- The front of a switchgear cabinet, on which a door and two panels close. 60 a year.
- Datum: the cabinet's lower left front corner; x right, z up. Door and panels have their backs at y 2.
- Behind: a folded shell, 745 wide and 1,313 high, and a partition at x 377 to 379, both welded on.
- Door: x 17 to 372, z 649 to 1,297, about 5 kg. Its hinges are welded on at the left; its lock's tongue reaches x 370 behind the front.
- Lower panel: x 10 to 372, z 25 to 637; M6 screws at x 21 and 361, z 36 and 626.
- Right panel: x 384 to 737, z 25 to 1,297; M6 screws at x 395 and 726, z 36, 358 and 1,286.
- A breaker goes in from the front, x 500 to 710, z 561 to 911.

One flat sheet with three openings does this job. Separate bars would have to be welded straight and level. I cut it by laser from 3 mm S235, 745 x 1,313, which carries the hinges and gives the M6 screws three full threads without nuts.

Door and panels overlap their openings by 22 on every side. Each screw sits in the middle of that lap, 11 from the opening's edge. The lap also gives the lock's tongue 20 to catch behind.

The upright between the openings is 56 wide, and the partition meets it at its middle, so the live side is closed off right up to the front. The right edge is only 30 wide: the opening there must reach x 715 for the breaker to pass, with 5 to spare. The openings' corners have a radius of 5.

The model, in build123d:

```python
"""Cabinet frame."""

from build123d import *

CABINET_W = 745
CABINET_H = 1315
CABINET_T = 2
FRAME_T = 3
DOOR, LOWER_PANEL, BREAKER_PANEL, PANEL_LAP = (17, 372, 649, 1297), (10, 372, 25, 637), (384, 737, 25, 1297), 22  # x0, x1, z0, z1
LOWER_PANEL_SCREWS = [(x, z) for x in (21, 361) for z in (36, 626)]
BREAKER_PANEL_SCREWS = [(x, z) for x in (395, 726) for z in (36, 358, 1286)]
ADD, CUT = Mode.ADD, Mode.SUBTRACT
X, Y, Z = Vector(1, 0, 0), Vector(0, 1, 0), Vector(0, 0, 1)
WAY = {"X": X, "Y": Y, "Z": Z}
CENTRE = ((0, 0),)


def rect(u0, u1, v0, v1, r=0):
    return [(u0, v0, r), (u1, v0, r), (u1, v1, r), (u0, v1, r)]


def plane_at(axis, at):
    return {"X": Plane.YZ.offset(at), "Y": Plane.XZ.offset(-at), "Z": Plane.XY.offset(at)}[axis]


def outline(plane, corners):
    """A sketch through corners (u, v) or (u, v, radius)."""
    with BuildSketch(plane) as sketch:
        Polygon(*[c[:2] for c in corners], align=None)
        for u, v, r in (c for c in corners if len(c) > 2 and c[2]):
            fillet(sketch.vertices().sort_by_distance((u, v, 0))[0], r)
    return sketch.sketch


def prism(axis, a, b, corners, mode=ADD):
    extrude(outline(plane_at(axis, min(a, b)), corners), abs(b - a), dir=WAY[axis], mode=mode)


def block(x0, x1, y0, y1, z0, z1, r=0, mode=ADD):
    """A box with all its edges rounded to r."""
    with BuildPart() as box:
        with Locations(((x0 + x1) / 2, (y0 + y1) / 2, (z0 + z1) / 2)):
            Box(abs(x1 - x0), abs(y1 - y0), abs(z1 - z0))
        if r:
            fillet(box.edges(), r)
    add(box.part, mode=mode)


def rounds(axis, a, b, d, centres=CENTRE, bore=0, mode=ADD):
    with BuildSketch(plane_at(axis, min(a, b))) as sketch:
        with Locations(*centres):
            Circle(d / 2)
            if bore:
                Circle(bore / 2, mode=CUT)
    extrude(sketch.sketch, abs(b - a), dir=WAY[axis], mode=mode)


def drill(axis, a, b, d, centres=CENTRE):
    rounds(axis, a, b, d, centres, mode=CUT)


FRAME_Y = CABINET_T + FRAME_T

with BuildPart() as part:
    block(0, CABINET_W, CABINET_T, FRAME_Y, 0, CABINET_H - CABINET_T)
    for x0, x1, z0, z1 in (DOOR, LOWER_PANEL, BREAKER_PANEL):
        prism("Y", 0, FRAME_Y, rect(x0 + PANEL_LAP, x1 - PANEL_LAP, z0 + PANEL_LAP, z1 - PANEL_LAP, 5), CUT)
    drill("Y", 0, FRAME_Y, 6, LOWER_PANEL_SCREWS + BREAKER_PANEL_SCREWS)

result = part.part
```
